- The base of a floor scrubber's brush deck. It carries the brush motor on top and a 500 mm brush below, and hangs from lift links.
- Datum: the brush's axis; x runs to the rear.
- Gearbox: 50 mm pilot on the axis and four M8 bolts at (±45, ±45). It covers x −60 to 110.
- Two upright link towers, 10 mm thick, each with a tab at its foot that is 20 mm long in x and 4.5 mm high, are welded on at (−42, ±101).
- A lifting eye, M8, at (151, 0) pulls up with at most 500 N.
- A water spout with an M16 neck stands at (−90, 0).
- Four M8 hand knobs at (±94, ±248) clamp a hood over the plate. Inside, the hood is eight-sided, with corners at (±269, ±126) and (±128, ±296).
- Brush torque: up to 29 N m.
- Constantly wet. 500 a year.

All the interfaces lie in one plane, so a flat sheet does the job: 5 mm S235, laser-cut, with no bends.

The lifting eye loads it most. At 500 N, 41 mm behind the gearbox's end, it bends the plate with 20 N m. Spread over 100 mm of width, that is 49 MPa. Elsewhere the gearbox stiffens the middle.

The outline follows the hood's eight sides at 522 × 576 mm, which keeps 8 mm clear all round.

The pilot hole is 50.4 mm and centres the gearbox. Its bolts pass from below through 9 mm holes. A 5 mm sheet holds only four turns of an M8 thread, too few for knobs that are undone often, so the four knobs and the eye get 10.5 mm holes for weld nuts. The link towers stand in slots of 20.2 × 10.2 mm, which place them for welding. Powder coat follows, with the threads masked.

The model, in CadQuery:

```python
"""Deck plate."""

import math
import cadquery as cq

PLATE = 5
MID = 4
HEAVY = 10
TAB = 20
TAB_PLAY = 0.2
CHASSIS_Z = 240
WELD_NUT = {6: (11, 5, 8), 8: (14, 6.5, 10.5)}  # DIN 929: across flats, height, hole in the sheet
PANEL_X = -222
LINK_LONG = 200
TOWER_HOLES = (20, 60)
ACTUATOR_SPACER = 13
DECK_ROPE_X = PANEL_X - MID - ACTUATOR_SPACER - 10
DECK_X = -400
DECK_Z = 134
DECK_PIVOT_X, DECK_TOWER_Y = -640, 101
DECK_DROP = CHASSIS_Z - sum(TOWER_HOLES) - DECK_Z
DECK_TOWER_X = DECK_PIVOT_X + math.sqrt(LINK_LONG**2 - DECK_DROP**2)
DECK_CORNERS = [(-281, 130), (-133, 308), (133, 308), (281, 130)]  # the outside of the hood's lower part, from the brush's axis
DECK_ROUND = 24
DECK_INSET = 20
DECK_KNOBS = [(u * 94, v * 248) for u in (-1, 1) for v in (-1, 1)]
MOTOR_BOLT = 45
SPOUT_X = -90


def mirrored(point):
    return [(point[0], -point[1]), point]


DECK_PLAN = [(x, -y) for x, y in DECK_CORNERS] + DECK_CORNERS[::-1]
MOTOR_BOLTS = [(u * MOTOR_BOLT, v * MOTOR_BOLT) for u in (-1, 1) for v in (-1, 1)]
DECK_NUTS = DECK_KNOBS + [(DECK_ROPE_X - DECK_X, 0)]

plate = (
    cq.Workplane("XY")
    .polyline(DECK_PLAN)
    .close()
    .offset2D(-DECK_INSET, "intersection")
    .extrude(PLATE)
    .edges("|Z")
    .fillet(DECK_ROUND - DECK_INSET)
)

result = (
    plate.faces(">Z")
    .workplane(origin=(0, 0, PLATE))
    .hole(50.4)
    .pushPoints(MOTOR_BOLTS)
    .hole(9)
    .pushPoints(DECK_NUTS)
    .hole(WELD_NUT[8][2])
    .pushPoints([(SPOUT_X, 0)])
    .hole(16.3)
    .pushPoints(mirrored((DECK_TOWER_X - DECK_X, DECK_TOWER_Y)))
    .rect(TAB + TAB_PLAY, HEAVY + TAB_PLAY)
    .cutThruAll()
)
```
